A small gearbox needs its closing plate, which also carries the motor. Origin: output axis, at the gear case's open rim; z points into the case, y up.

- **Case opening:** the hull of three circles of 26.4 mm radius round the output axis and both pins. Screw holes for 2.9 mm screws at (±34, 1.5) and (0, -57).
- **Gear pins:** 4.98 mm, at (±15.75, -27.3), fixed in the case; their free ends reach z = -2 and need support. The gears on them begin at z = 2 (first, at x = -15.75) and z = 9 (second, at x = 15.75).
- **Motor:** on the outside, 42 mm across, 0.35 kg, with a 17.5 mm pilot 3 mm high on the output axis. M4 holes at 14.5 mm radius, at 150° and 330°.
- **Floor bosses:** at x = ±38, z = -11, tops at y = -50. They hold the gearbox, with 3.9 mm screws, once its nose has slid home along z.
- **Box round the gearbox:** floor at y = -61; side walls at x = ±44.6 beside the feet and ±45 beside the pins.

Output torque peaks at 4 N m. Dry and warm; 30,000 a year.

Centre distances decide how the gears mesh, so the plate must sit exactly on the case. A lip 1.5 mm high fits inside the case's opening with 0.1 mm to spare and covers the joint; the gear pins, with only 0.03 mm round them in their holes, enter first and place the plate. Three small screws hold it there.

Glass-filled PBT keeps its size when warm. The plate is 3 mm thick, with a 17.6 mm hole for the motor's pilot.

Each pin's free end stands in a blind 5.04 mm hole. Its boss runs up to 0.3 mm from the gear and so also sets the gear's end play: a short boss for the first gear, a tall one for the second.

The plate is 88.3 mm wide at the pins, stays 87 mm wide down to its bottom corners and there turns into two feet. Their slots are open at the end, so the nose can seat fully before the screws clamp. At 4 N m the feet, 76 mm apart, take 4 / 0.076 = 53 N each. Everything draws along the shafts.

The model, in build123d:

```python
"""Gear plate. The axes run as in the brief, but the output axis lies at y = 100 and the case's open rim at z = 98."""

import functools
import math
from build123d import *

WALL = 3.0
DRAFT = 1.0
FINE_DRAFT = 0.6
CLEAR = 4.4
DRIVE_Z = 100
PLAY = 0.3
MODULE = 1
PINION_TEETH = 14
GEAR_TEETH = 49
SHIFT = 0.3
GEAR_PLATE = 98
GEAR_STEP = 7
PIN_D = 4.98
GEAR_FOOT = (38, 87)
GEAR_FOOT_Z = 50
DRIVE_MOTOR_HOLES = 29
DRIVE_MOTOR_BOSS = 17.5
ADD = Mode.ADD
CUT = Mode.SUBTRACT
CENTRE = [(0, 0)]


def tan(degrees):
    return math.tan(math.radians(degrees))


def polar(r, degrees):
    return r * math.cos(math.radians(degrees)), r * math.sin(math.radians(degrees))


def circle_of(r, count, start=0):
    return [polar(r, start + 360 * k / count) for k in range(count)]


def post(d, z0, z1, spots=CENTRE, draft=FINE_DRAFT, mode=ADD, on=Plane.XY):
    """Round bosses or cored holes: d across at z0, narrowing by the draft toward z1."""
    height, way = abs(z1 - z0), on.z_dir * math.copysign(1, z1 - z0)
    bases = [Plane(on.from_local_coords((x, y, z0)), x_dir=on.x_dir, z_dir=way) for x, y in spots]
    tip = d / 2 - height * tan(draft)
    add([Solid.make_cone(d / 2, tip, height, base) if draft else Solid.make_cylinder(d / 2, height, base) for base in bases], mode=mode)


def pad(sketch, z0, z1, draft=DRAFT, mode=ADD, on=Plane.XY):
    """Extrudes a sketch from z0 to z1; it narrows by the draft on the way."""
    way = on.z_dir * math.copysign(1, z1 - z0)
    faces = [on.offset(z0).location * face for face in sketch.faces()]
    faces = [face if face.normal_at().dot(way) > 0 else -face for face in faces]
    add([Solid.extrude_taper(face, way * abs(z1 - z0), draft) if draft else Solid.extrude(face, way * abs(z1 - z0)) for face in faces], mode=mode)


def oblong(x, y, r=0, spots=CENTRE, turn=0):
    with BuildSketch() as sketch:
        RectangleRounded(x, y, r, rotation=turn) if r else Rectangle(x, y, rotation=turn)
    return Sketch([Pos(*spot) * sketch.face() for spot in spots])


def outline(points, r=0):
    with BuildSketch() as sketch:
        with BuildLine():
            Polyline(*points, close=True)
        make_face()
        if r:
            fillet(sketch.vertices(), r)
    return sketch.sketch


PULLEY_SPOT = (0, DRIVE_Z)
GEAR_FEET = [(GEAR_FOOT[0], -GEAR_FOOT[1]), (-GEAR_FOOT[0], -GEAR_FOOT[1])]
CENTRES = MODULE * (PINION_TEETH + GEAR_TEETH) / 2
FIRST_PIN, SECOND_PIN = [(x, DRIVE_Z + y) for x, y in (polar(CENTRES, 240), polar(CENTRES, 300))]
FIRST_Y = GEAR_PLATE + 2
CASE_SCREWS = [(34, 101.5), (-34, 101.5), (0, 43)]
MOTOR_SCREWS = [(x, DRIVE_Z + y) for x, y in circle_of(DRIVE_MOTOR_HOLES / 2, 2, 150)]


def case_outline(r):
    with BuildSketch() as sketch:
        add(outline([FIRST_PIN, SECOND_PIN, PULLEY_SPOT]))
        offset(amount=r)
    return sketch.sketch


CASE_R = MODULE * (GEAR_TEETH / 2 + 1 - SHIFT) + 1.2


@functools.cache
def make_gear_plate():
    face, pins = GEAR_PLATE - WALL, [FIRST_PIN, SECOND_PIN]
    feet = [(x, GEAR_FOOT_Z + WALL / 2) for x, _ in GEAR_FEET]
    with BuildPart() as plate:
        with BuildSketch(Plane.XY.offset(face)):
            add(case_outline(CASE_R + 2))
            with Locations(*CASE_SCREWS):
                Circle(3.5)
            add(oblong(2 * GEAR_FOOT[0] + 11, 22, spots=[(0, GEAR_FOOT_Z + 11)]))
        extrude(amount=WALL)
        pad(case_outline(CASE_R - 0.1), GEAR_PLATE, GEAR_PLATE + 1.5, 3)
        pad(case_outline(CASE_R - 1.6), GEAR_PLATE + 1.5, GEAR_PLATE, 3, CUT)
        # feet with open slots, which let the gearbox's nose slide home before they are screwed down
        pad(oblong(11, WALL, spots=feet), face, GEAR_FOOT[1] - 5, FINE_DRAFT)
        pad(oblong(CLEAR + 0.2, 6, spots=feet), GEAR_FOOT[1] - 5, GEAR_FOOT[1] + 3, FINE_DRAFT, CUT)
        post(PIN_D + 5, face, face - 1.5, pins)
        for spot, y in zip(pins, (FIRST_Y, FIRST_Y + GEAR_STEP)):
            post(PIN_D + 5, GEAR_PLATE, y - PLAY, [spot])
        post(PIN_D + 0.4, GEAR_PLATE + 12, GEAR_PLATE + 4, pins, mode=CUT)
        post(PIN_D + 0.06, GEAR_PLATE + 4, GEAR_PLATE - 2.4, pins, 0, CUT)
        post(DRIVE_MOTOR_BOSS + 0.1, face, GEAR_PLATE, [PULLEY_SPOT], 0, CUT)
        post(4.5, face, GEAR_PLATE, MOTOR_SCREWS, 0, CUT)
        post(3.4, face, GEAR_PLATE, CASE_SCREWS, 0, CUT)
    return plate.part


result = make_gear_plate()
```
